Please design the belly cover of a pool robot; 20,000 a year. x is from the centre plane, y forward, z above the pool floor.

It closes the hull floor (underside z 23) between side walls at x ±129.8, from y -137 to 66, and stays above z 15. Hull pilot holes for 3.5 mm screws: (±118, 10), (±75, 8), (±38, -120), (±112, -120). A 4.4 mm hull peg at (0, 10) reaches z 17.

It holds:
- roller pins 3 × 22 along x, axis z 21.4: 16 mm rollers at (±57, 22), 24 mm at (0 and ±76, -123), hubs 12.2 wide
- five wiper blades, 71.5 long, 1.6 thick, with beads 5.2 wide and 4.4 high to be squeezed 0.4: along x at (0 and ±75, -106.5), along y at (±119, -64)
- a ballast plate 204 × 48 × 4 at (0, -28), kept from sliding by two hull pegs through it at (±40, -28), which reach z 19.5.

Keep clear the suction slot, 150 × 25, R8, at (0, -82), and a brush bracket 24 wide from y 40 forward. Rollers push up on the hull. Chlorinated water.

Everything listed has to be trapped between this plate and the hull floor, so I make it a shallow tray, 257 × 203 × 6 mm, with a 2 mm floor. That leaves 4 mm inside: exactly the ballast's thickness, and 0.4 mm less than the blades' beads, which are pinched.

Roller pins drop into open slots in small blocks. Their tops lie 0.1 mm under the hull floor, so a knock goes into the hull and the plate only keeps the pins in place.

A 2 mm wall round the suction slot rises to the hull floor, so that the pump draws through the slot and not from the tray. Screw heads sit in cups 4 mm deep and end 1 mm inside the belly, where they can't scratch a liner. The large rollers' windows and the bracket's notch run out through the edges.

It is moulded in ABS. Slots, blocks and cups all lie along the opening direction, so the tool needs no slides.

The model, in build123d:

```python
"""Bottom plate. It carries the floor rollers and the skirts, and covers the ballast."""

import math
from build123d import *

DRAFT = 0.75  # degrees, on hidden walls
SIDE_INNER = 129
BELLY_Z = 17
FLOOR_Z = 23
INTAKE_Y = -82
INTAKE = (150, 25)
PLATE_SCREWS = [(s * x, y) for s in (1, -1) for x, y in ((118, 10), (75, 8), (38, -120), (112, -120))]
SKIRT_Y, SKIRT_PITCH, SKIRT_LENGTH, SKIRT_SIDE = -106.5, 75, 71.5, (119, -64)
SKIRTS = [(k * SKIRT_PITCH, SKIRT_Y, 0) for k in (-1, 0, 1)] + [(s * SKIRT_SIDE[0], SKIRT_SIDE[1], 90) for s in (1, -1)]
ROLLER_WIDTH, SMALL_ROLLER_D, LARGE_ROLLER_D, ROLLER_PIN, ROLLER_PIN_Z = 10, 16, 24, 22, 21.4
FLOOR_ROLLERS = [(x, -123, LARGE_ROLLER_D) for x in (-76, 0, 76)] + [(x, 22, SMALL_ROLLER_D) for x in (-57, 57)]
CLEAR = 3.9
X, Y, Z = Vector(1, 0, 0), Vector(0, 1, 0), Vector(0, 0, 1)
CUT = Mode.SUBTRACT


def tan(degrees):
    return math.tan(math.radians(degrees))


def polar(r, degrees):
    return r * math.cos(math.radians(degrees)), r * math.sin(math.radians(degrees))


def outline(points, plane=Plane.XY):
    """A closed outline on a plane. A third number blends that corner over this length."""
    spots = [plane.from_local_coords((p[0], p[1], 0)) for p in points]
    ends = []
    for k, (p, spot) in enumerate(zip(points, spots)):
        blend = p[2] if len(p) > 2 else 0
        ends.append([spot + (n - spot).normalized() * min(blend, 0.45 * (n - spot).length) for n in (spots[k - 1], spots[(k + 1) % len(spots)])])
    edges = []
    for k, (a, b) in enumerate(ends):
        if (a - b).length > 1e-6:
            edges.append(Edge.make_bezier(a, spots[k], b))
        edges.append(Edge.make_line(b, ends[(k + 1) % len(ends)][0]))
    return Wire(edges)


def mirrored(points):
    """The right half of an outline, followed by its left half."""
    return [*points, *((-p[0], *p[1:]) for p in reversed(points) if p[0])]


def rounded(plane, length, width, r):
    """A rectangle with round corners, centred on a plane."""
    a, b = length / 2 - r, width / 2 - r
    if r <= 0:
        return outline([(length / 2, width / 2), (-length / 2, width / 2), (-length / 2, -width / 2), (length / 2, -width / 2)], plane)
    arcs = [[plane.from_local_coords((s * a + polar(r, 90 * k + t)[0], u * b + polar(r, 90 * k + t)[1], 0)) for t in (0, 45, 90)]
            for k, (s, u) in enumerate(((1, 1), (-1, 1), (-1, -1), (1, -1)))]
    return Wire([e for k, arc in enumerate(arcs) for e in (Edge.make_three_point_arc(*arc), Edge.make_line(arc[2], arcs[(k + 1) % 4][0]))])


def facing(at, way=Z):
    """A plane through a point; its x is the product's x, or y where it faces along x."""
    return Plane(at, x_dir=Y if abs(Vector(way).X) > 0.9 else X, z_dir=way)


def pad(at, way, length, width, depth, r=0, draft=DRAFT):
    """A drafted block or pocket that narrows from its root along way."""
    plane, lean = facing(at, way), depth * tan(draft)
    return Solid.make_loft([rounded(plane, length, width, r), rounded(plane.offset(depth), length - 2 * lean, width - 2 * lean, r and max(r - lean, 0.2))], True)


def boss(at, way, d, depth, draft=DRAFT):
    """A drafted round boss or pocket that narrows from its root along way."""
    if not draft:
        return Solid.make_cylinder(d / 2, depth, facing(at, way))
    return Solid.make_cone(d / 2, d / 2 - depth * tan(draft), depth, facing(at, way))


def bore(at, way, d, depth):
    return boss(at, way, d, depth, 0)


def across(points, x0=-200, x1=200):
    """A side outline (y, z), extruded across the body."""
    return Solid.extrude(Face(outline(points, Plane.YZ.offset(x0))), X * (x1 - x0))


def side_taper(low_half, high_half):
    return Solid.extrude(Face(outline(mirrored([(low_half, 10), (high_half, 130)]), Plane.XZ.offset(200))), Y * 400)


def intake(w, z0, z1):
    """The intake's outline, w outside its bore."""
    return pad((0, INTAKE_Y, z0), Z, INTAKE[0] + 2 * w, INTAKE[1] + 2 * w, z1 - z0, 8 + w)


def plate_tray(w):
    """The bottom plate as a solid tray."""
    side = [(-136.8 + 1.9 * w, FLOOR_Z), (-127.5 + 0.3 * w, BELLY_Z + w), (64 - w, BELLY_Z + w), (66 - w, FLOOR_Z)]
    return across(side) & side_taper(SIDE_INNER - 0.7 - w, SIDE_INNER + 1.3 - w)


def plate_windows():
    """What passes through the bottom plate."""
    windows = [pad((x, y - 3 * (y < 0), BELLY_Z - 1), Z, ROLLER_WIDTH + 2.7, d + 2.4 + 6 * (y < 0), 9, 0, -1) for x, y, d in FLOOR_ROLLERS]
    windows += [Pos(x, y) * Rot(Z=turn) * pad((0, 0, BELLY_Z - 1), Z, SKIRT_LENGTH + 0.4, 1.8, 5, 0, 0) for x, y, turn in SKIRTS]
    windows += [intake(0.1, BELLY_Z - 1, FLOOR_Z + 1), bore((0, 10, BELLY_Z - 1), Z, 4.6, 5), pad((0, 57, BELLY_Z - 1), Z, 25.6, 38, 9, 3, -1)]
    return windows + [bore((x, y, BELLY_Z), Z, CLEAR, 8) for x, y in PLATE_SCREWS]


top = BELLY_Z + 2
with BuildPart() as plate:
    add(plate_tray(0))
    add(plate_tray(2), mode=CUT)
    add([intake(2, top - 1, FLOOR_Z), *(boss((x, y, top - 1), Z, 12, FLOOR_Z - top + 1) for x, y in PLATE_SCREWS)])
    add([pad((x + s * 9.6, y, top - 1), Z, 7, 7.4, FLOOR_Z - top + 1) for x, y, d in FLOOR_ROLLERS for s in (1, -1)])
    add([pad((x, y, ROLLER_PIN_Z - 1.5), Z, ROLLER_PIN + 0.3, 3.05, 4, 0, -1) for x, y, d in FLOOR_ROLLERS], mode=CUT)
    add([*plate_windows(), *(boss((x, y, BELLY_Z), Z, 8, FLOOR_Z - BELLY_Z - 2) for x, y in PLATE_SCREWS)], mode=CUT)

result = plate.part
```
